- Job: the chamber round a benchtop centrifuge's rotor. It catches spills and keeps them off the drive below.
- Datum: the rotor's axis, and the tops of three M4-tapped posts that carry the part. They stand at 80 mm radius, 120 degrees apart.
- An 80 mm motor rises through the middle to 47 mm above the datum. Its rubber boot clips onto a round edge 100 mm across.
- The rotor's sleeves swing from hanging to just past level. They sweep an arc of 80.6 mm about pivots at 95 mm radius, 90.3 mm up. Keep 8 mm clear.
- The part goes in from above through a housing mouth 374 mm across, whose top is 131.8 mm up.
- A rubber seal clips onto an outward rim 378 mm across, with its underside 134.8 mm up.
- Wiped with water and 70% ethanol. 3,000 a year.

The sweep and the mouth fix the wall between them. The sleeves reach 175.6 mm from the axis and the mouth is 187 mm in radius. An inside radius of 184 mm leaves 8.4 mm to the sleeves and 2.2 mm to the mouth.

The shape is round, deep and thin, so it is spun from 0.76 mm stainless 304. At 3,000 a year one former does the work of a set of drawing tools. The steel stands spills and ethanol without a coating.

A 70 mm corner joins wall and floor. It roughly follows the swinging sleeves, spins easily and leaves no tight corner to wipe. The floor stays flat out to 114 mm, which takes in the three 4.5 mm screw holes at 80 mm and the 100 mm opening. At the top the wall turns outward over a 2 mm radius into a narrow flange for the seal.

The model, in build123d:

```python
"""Bowl. z = 0 is the bench; the datum, the tops of the posts, is at z = 74.66."""

from math import cos, radians, sin
from build123d import *

THICK = 2.66
FOOT_H = 22
FLOOR = FOOT_H + THICK
BOWL_T, BOWL_R, BOWL_CORNER, BOWL_LIP, BOWL_HOLE, FLANGE_R, FLANGE_Z = 0.76, 184, 70, 2, 50, 189, 209.5
POST_H, POST_R, POST_ANGLES = 50, 80, (60, 180, 300)
BOWL_Z = FLOOR + POST_H
CUT = Mode.SUBTRACT


def around(r, angles, z=0):
    return [Pos(r * sin(radians(a)), -r * cos(radians(a)), z) for a in angles]


def outline(corners):
    """A face from corners (x, y) or (x, y, radius)."""
    with BuildSketch() as sketch:
        Polygon(*[c[:2] for c in corners], align=None)
        for x, y, radius in (c for c in corners if len(c) > 2 and c[2]):
            fillet(sketch.vertices().sort_by_distance((x, y, 0))[0], radius)
    return sketch.sketch


def turned(corners):
    """A solid about z from corners (r, z) or (r, z, radius)."""
    with BuildPart() as body:
        with BuildSketch(Plane.XZ):
            add(outline(corners))
        revolve(axis=Axis.Z)
    return body.part


def bowl_skin(out, hole, rim):
    top = FLANGE_Z + BOWL_T - out
    return [(hole, BOWL_Z + BOWL_T - out), (BOWL_R + out, BOWL_Z + BOWL_T - out, BOWL_CORNER + out), (BOWL_R + out, top, BOWL_LIP + BOWL_T - out), (rim, top)]


with BuildPart() as bowl:
    add(turned(bowl_skin(0, BOWL_HOLE, FLANGE_R) + bowl_skin(BOWL_T, BOWL_HOLE, FLANGE_R)[::-1]))
    with Locations(*around(POST_R, POST_ANGLES, BOWL_Z)):
        Cylinder(2.25, 4, mode=CUT)

result = bowl.part
```
